- Holds the lower end of a cable conduit that arches over a robot's shoulder joint.
- Datum: the conduit's axis, which is vertical; x and y level.
- Gland to be carried: flange 74 × 50 with R12 corners and 5 thick, two M5 screws at x = ±29.
- A bundle of eight leads, Ø21, rises through the middle from below.
- Support: a flat cast boss, 42 square with its top edge rounded at R4, centred at x = 5, y = −61, with two M6 threads at x = −5 and 15. There's nothing to hold on to nearer the conduit.
- Beside the boss, toward +x, lies the shoulder's round barrel, Ø201 and left as cast. Its axis runs along y at x = 79, 91 below the boss's top, and it ends at y = −37. From x = 36.3 on it stands higher than the boss.
- The conduit's own pull is slight, but a fitter may grab the gland: allow 300 N downward.
- Indoors, with coolant mist.
- 300 a year.

The gland hangs 61 mm to the side of its only support, so the piece is a short cantilever. A flat plate does it: laser-cut S235, 4.76 thick, drilled and tapped, then painted.

It's as wide as the boss, 42, at its end, and widens to 78 under the gland, 2 mm beyond the flange on each side. The bending is greatest at the edge of the boss's flat top, 44 mm from the conduit's axis, where the plate is about 56 wide. There 300 N gives 13 N m on 212 mm³, or 62 MPa, which is low for S235, so it needs no rib or fold.

On the +x side the edge runs straight at x = 26 until the barrel ends at y = −37, and there turns out through R5 to the corner under the gland. If it slanted all the way from the plate's end, it would pass the barrel by only 0.1 mm at y = −37, and a casting varies by a millimetre or more, so the plate might ride on the barrel and not lie flat on the boss. The straight run leaves 4 mm.

The hole for the leads is Ø36. It leaves 7.5 mm round the bundle, so no lead rubs on a cut edge. The gland's M5 screws thread into the plate with about six turns, which saves holding nuts underneath beside the cables.

The part in build123d (millimetres):

```python
"""Conduit plate."""

import math
from collections import namedtuple
from build123d import *

ORIGIN = (0, 0)
LEAD = 0.5  # lead-in of bores and spigots
EDGE_BREAK, EDGE_RUN = 0.5, 0.3  # on cut edges that a hand meets, and how far the cutter's point passes them
NOTCH_W = 3.2
REAM_STOCK, REAM_RUN = 0.2, 1  # a dowel hole is drilled so much smaller and deeper
PITCH = {3: 0.5, 4: 0.7, 5: 0.8, 6: 1, 8: 1.25, 10: 1.5, 12: 1.75}
TAP_DRILL = {3: 2.5, 4: 3.3, 5: 4.2, 6: 5, 8: 6.8, 10: 8.5, 12: 10.2}
CLEARANCE = {3: 3.4, 4: 4.5, 5: 5.5, 6: 6.6, 8: 9, 10: 11}
CLIP_BOSS_AT = (131, -16)
CLIP_BOSS_D = 42
BARREL_FAR = 8  # the end of the shoulder's barrel, which stands higher than the boss
CONDUIT_AT = (126, 45)
CONDUIT_PLATE_T = 4.76
CONDUIT_PLATE_PITCH = 20
GLAND_FLANGE = (74, 50)
GLAND_PITCH = 58
GLAND_HOLE = 36


def way(axis):
    return spot(axis, ORIGIN, -1 if axis[0] == "-" else 1)


def spot(axis, at, along):
    k = "XYZ".index(axis[-1])
    return Vector(*at[:k], along, *at[k:])


def facing(axis, at, along):
    return Plane(spot(axis, at, along), x_dir=(0, 1, 0) if axis[-1] == "X" else (1, 0, 0), z_dir=way(axis))


def polar(r, angle, at=ORIGIN):
    return at[0] + r * math.cos(math.radians(angle)), at[1] + r * math.sin(math.radians(angle))


def outline(*corners):
    """A face through corners (u, v) or (u, v, radius)."""
    face = Face(Wire.make_polygon([(*c[:2], 0) for c in corners]))
    for u, v, *radius in corners:
        if radius and radius[0]:
            face = face.fillet_2d(radius[0], [face.vertices().sort_by_distance((u, v, 0))[0]])
    return face


def oblong(at, length, width, radius=0.0):
    return outline(*[(at[0] + a * length / 2, at[1] + b * width / 2, radius) for a, b in ((-1, -1), (1, -1), (1, 1), (-1, 1))])


def hull(a, ra, b, rb):
    """Two circles and their outer tangents."""
    heading = math.degrees(math.atan2(b[1] - a[1], b[0] - a[0]))
    spread = math.degrees(math.acos((ra - rb) / math.dist(a, b)))
    p = [polar(ra, heading + t, a) for t in (spread, 180, -spread)] + [polar(rb, heading + t, b) for t in (-spread, 0, spread)]
    return Face(Wire([Edge.make_three_point_arc(*p[:3]), Edge.make_line(p[2], p[3]), Edge.make_three_point_arc(*p[3:]), Edge.make_line(p[5], p[0])]))


def laid(axis, face, along):
    """A face drawn in (u, v), laid across the axis."""
    return face.moved(Location(spot(axis, ORIGIN, along)) * {"X": Plane.YZ, "Y": Plane.XZ, "Z": Plane.XY}[axis[-1]].location)


def prism(axis, face, start, end, draft=0.0):
    """An extrusion; with draft it narrows from start to end."""
    face, run = laid(axis, face, start), spot(axis, ORIGIN, end - start)
    if not draft:
        return Solid.extrude(face, run)
    return Solid.extrude_taper(face if face.normal_at().dot(run) > 0 else -face, run, draft)


def spun(profile, plane=Plane.XY):
    """A profile of (radius, height) turned about the plane's normal."""
    return Solid.revolve(laid("Y", outline(*profile), 0), 360, Axis.Z).moved(plane.location)


Seat = namedtuple("Seat", "name axis at d mouth floor cored fit lead", defaults=(0, False, (LEAD, 45)))  # round pocket; a fit has a lead-in: depth, angle
Land = namedtuple("Land", "name axis at length width mouth floor radius")  # flat face within a rounded rectangle
Drilled = namedtuple("Drilled", "name axis points d mouth depth sink", defaults=(0,))  # sink: countersink across
Sunk = namedtuple("Sunk", "name axis points d mouth depth")  # counterbore with a flat floor
Tapped = namedtuple("Tapped", "name axis points d mouth depth through", defaults=(0,))  # through: the drill's depth, where it passes a wall or stops short in it
Reamed = namedtuple("Reamed", "name axis points d mouth depth")  # H7
Notch = namedtuple("Notch", "name axis at angle inner outer mouth depth")  # a slot along a radius
Broken = namedtuple("Broken", "name axis at d mouth")  # the outer edge of a faced boss


def drill_depth(hole):
    """How deep a hole has its drill's full diameter."""
    if isinstance(hole, Reamed):
        return hole.depth + REAM_RUN
    return hole.through or hole.depth + 3 * PITCH[hole.d] if isinstance(hole, Tapped) else hole.depth


def drill_size(hole):
    return TAP_DRILL[hole.d] if isinstance(hole, Tapped) else round(hole.d - REAM_STOCK * isinstance(hole, Reamed), 2)


def notch_ends(f):
    return polar(f.inner + NOTCH_W / 2, f.angle, f.at), polar(f.outer + NOTCH_W, f.angle, f.at)


def swarf(f):
    """The solids that a feature takes away."""
    if isinstance(f, Land):
        return [prism(f.axis, oblong(f.at, f.length, f.width, f.radius), f.floor, f.mouth)]
    if isinstance(f, Notch):
        (inner, outer), up = notch_ends(f), sum(way(f.axis))
        return [prism(f.axis, hull(inner, NOTCH_W / 2, outer, NOTCH_W / 2), f.mouth - up * f.depth, f.mouth + up)]
    if isinstance(f, Broken):
        r = f.d / 2
        return [spun([(r - EDGE_BREAK, 0), (r + EDGE_RUN, -EDGE_BREAK - EDGE_RUN), (r + EDGE_BREAK + 2 * EDGE_RUN, 0)], facing(f.axis, f.at, f.mouth))]
    if isinstance(f, Seat):
        r, depth, (lead, angle) = f.d / 2, abs(f.mouth - f.floor), f.lead
        mouth = [(r, -lead), (r + lead * math.tan(math.radians(angle)), 0)] if f.fit else [(r, 0)]
        return [spun([(0, -depth), (r, -depth), *mouth, (0, 0)], facing(f.axis, f.at, f.mouth))]
    r, depth = f.d / 2, drill_depth(f)
    if isinstance(f, Sunk):
        return [spun([(0, -depth), (r, -depth), (r, 0), (0, 0)], facing(f.axis, at, f.mouth)) for at in f.points]
    if isinstance(f, Drilled):
        wall = [(r, -depth), (r, r - f.sink / 2), (f.sink / 2, 0)] if f.sink else [(r, -depth), (r, 0)]
    elif depth > f.depth:
        wall = [(drill_size(f) / 2, -depth), (drill_size(f) / 2, -f.depth), (r, -f.depth), (r, 0)]
    else:
        wall = [(r, -depth), (r, 0)]
    return [spun([(0, -depth - 0.6 * wall[0][0]), *wall, (0, 0)], facing(f.axis, at, f.mouth)) for at in f.points]


def machine(features):
    """Cuts the features into the part being built."""
    for feature in features:
        add(swarf(feature), mode=Mode.SUBTRACT)


CONDUIT_PLATE_SCREWS = [(CLIP_BOSS_AT[0] + x, CLIP_BOSS_AT[1]) for x in (-CONDUIT_PLATE_PITCH / 2, CONDUIT_PLATE_PITCH / 2)]
GLAND_SCREWS = [(-GLAND_PITCH / 2, 0), (GLAND_PITCH / 2, 0)]


def pierced(face, holes, thickness):
    """A flat piece: an outline less its openings."""
    with BuildPart() as piece:
        add(prism("Z", face, 0, thickness))
        add([prism("Z", hole, 0, thickness) for hole in holes], mode=Mode.SUBTRACT)
    return piece.part


def rounds(points, d):
    return [Face(Wire.make_circle(d / 2, Plane((*at, 0)))) for at in points]


CONDUIT_PLATE_HOLES = [(x - CONDUIT_AT[0], y - CONDUIT_AT[1]) for x, y in CONDUIT_PLATE_SCREWS]
GLAND_TAPS = Tapped("gland screws", "+Z", GLAND_SCREWS, 5, CONDUIT_PLATE_T, CONDUIT_PLATE_T, CONDUIT_PLATE_T)


def conduit_plate_blank():
    (x, y), half, (a, b) = (CLIP_BOSS_AT[0] - CONDUIT_AT[0], CLIP_BOSS_AT[1] - CONDUIT_AT[1]), CLIP_BOSS_D / 2, (side / 2 + 2 for side in GLAND_FLANGE)
    past_barrel = (x + half, BARREL_FAR - CONDUIT_AT[1], 5)  # the edge turns out only here, and so clears the barrel by 4
    face = outline((x - half, y - half / 2, 5), (x + half, y - half / 2, 5), past_barrel, (a, -b, 12), (a, b, 12), (-a, b, 12), (-a, -b, 12))
    return pierced(face, [*rounds([ORIGIN], GLAND_HOLE), *rounds(CONDUIT_PLATE_HOLES, CLEARANCE[6])], CONDUIT_PLATE_T)


with BuildPart() as plate:
    add(conduit_plate_blank())
    machine([GLAND_TAPS])

result = plate.part
```
